A survey drone has a main power plug on its upper side, which the crew pulls out to make the aircraft safe. The plug's body is 32 x 14 mm and stands in the middle of a recess 37 x 19 mm, about 6 mm deep. Something has to close the gap round it against drizzle and steady the plug against vibration, yet let it be pulled by hand many times. One per aircraft, 120 a year.

The gap is 2.5 mm all round. A soft ring that is a little too large for it seals and grips at once, and it forgives an off-centre plug.

I make the ring 3.5 mm wide when free: 38 x 20 mm outside and 31 x 13 mm inside. The recess and the plug then each squeeze it by 0.5 mm, under a third of its width in all. Closed-cell foam springs back from that and does not soak up water.

At 3 mm thick it fills half the depth of the recess, so the skin's edge shelters it and the pull stays light. It is a flat shape with no close fit, so I laser-cut it from sheet and need no tool. Glue keeps it in the recess when the plug is pulled.

CAD program (build123d, mm):

```python
"""Plug collar. Closed-cell foam that grips the main plug all round."""

from build123d import *

CUT = Mode.SUBTRACT
MAIN_PLUG = (32, 14, 20)
COLLAR_T = 3
COLLAR_W = 2.5
COLLAR_SQUEEZE = 0.5

with BuildPart() as collar:
    with BuildSketch():
        Rectangle(MAIN_PLUG[0] + 2 * (COLLAR_W + COLLAR_SQUEEZE), MAIN_PLUG[1] + 2 * (COLLAR_W + COLLAR_SQUEEZE))
        Rectangle(MAIN_PLUG[0] - 2 * COLLAR_SQUEEZE, MAIN_PLUG[1] - 2 * COLLAR_SQUEEZE, mode=CUT)
    extrude(amount=COLLAR_T)

result = collar.part
```
